- First gear of a micro servo's drive, fixed on the motor's shaft.
- Shaft: 1 mm, knurled to 1.08 mm, ending 2.7 mm above the motor's front face (the datum).
- It drives a 28-tooth steel wheel, module 0.3, 20 degrees, profile shift -0.5, on an axis 5.4 mm away. The wheel's teeth lie from 1.3 to 1.9 mm above the datum.
- The motor's boss reaches 0.8 mm; above 3.2 mm another wheel reaches to 0.84 mm from the shaft's axis.
- The motor is fitted with this gear already on it, through a 3.52 mm hole.
- 1.8 mN m at stall, 13,200 rpm in use, greased.
- Quantity: 200,000 a year.

The centre distance asks for 36 teeth in all at module 0.3, which leaves 8 for the pinion. So few teeth are weak at the root, so I shift the profile by +0.4. The tips are then 3.21 mm across and still pass the 3.52 mm hole.

Stall puts 1.8 / 1.2 = 1.5 N on a tooth. Over 0.6 mm of face that is about 28 MPa, well within brass, and free-cutting brass turns and hobs quickly from bar. Tumbling takes off the burrs.

The bore is a plain 1 mm, and the knurl bites into it, so there is no key or glue. Under the roots 0.45 mm of wall remains to hold the press. The pinion is 1.6 mm long, from 1.1 to 2.7 mm above the motor's face. That is more than the mesh needs, but it gives the knurl its grip and covers the wheel if either gear floats.

The part in OpenSCAD (millimetres):

```openscad
// Motor pinion. Origin in the middle of its lower end, 1.1 mm above the motor's front face; the shaft's free end is toward +z.

$fn = 96;

teeth = 8;
module_size = 0.3;
pressure_angle = 20;
shift = 0.4;
addendum = 0.95;
root_radius = 0.3;
dedendum = 1.25;
motor_shaft_d = 1;
motor_pinion_l = 1.6;
eps = 0.01;

pitch_r = module_size * teeth / 2;
base_r = pitch_r * cos(pressure_angle);
root_r = pitch_r + module_size * (shift - dedendum);
// Outside diameter of a pinion or wheel.
tip_diameter = module_size * (teeth + 2 * shift + 2 * addendum);
tip_r = tip_diameter / 2;
thickness = module_size * (PI / 2 + 2 * shift * tan(pressure_angle));

// Involute function, in degrees.
function inv(a) = tan(a) * 180 / PI - a;

function flank(r, side) =
    let (roll = acos(min(base_r / r, 1)),
         angle = side * (thickness / 2 / pitch_r * 180 / PI + inv(pressure_angle) - inv(roll)))
    r * [cos(angle), sin(angle)];

// Arc from a through b to c, without its last point.
function arc(a, b, c, n = 12) =
    let (u = b - a,
         v = c - a,
         centre = a + [v.y * (u * u) - u.y * (v * v), u.x * (v * v) - v.x * (u * u)] / (2 * cross(u, v)),
         r = norm(a - centre),
         start = atan2(a.y - centre.y, a.x - centre.x),
         end = atan2(c.y - centre.y, c.x - centre.x),
         sweep = (end - start + 540) % 360 - 180)
    [for (i = [0 : n - 1]) centre + r * [cos(start + sweep * i / n), sin(start + sweep * i / n)]];

module tooth() {
    mid_r = 0.6 * base_r + 0.4 * tip_r;
    polygon(concat(
        [[0, 0]],
        arc(flank(base_r, -1), flank(mid_r, -1), flank(tip_r, -1)),
        arc(flank(tip_r, -1), [tip_r, 0], flank(tip_r, 1)),
        arc(flank(tip_r, 1), flank(mid_r, 1), flank(base_r, 1)),
        [flank(base_r, 1)]
    ));
}

// Involute spur teeth with rounded roots, the first one on +x.
module gear_outline() {
    fillet_r = module_size * root_radius;
    offset(r = -fillet_r) offset(delta = fillet_r)
        union() {
            circle(r = root_r);
            for (k = [0 : teeth - 1])
                rotate(k * 360 / teeth) tooth();
        }
}

difference() {
    linear_extrude(height = motor_pinion_l) gear_outline();
    translate([0, 0, -eps])
        cylinder(d = motor_shaft_d, h = motor_pinion_l + 2 * eps);
}
```
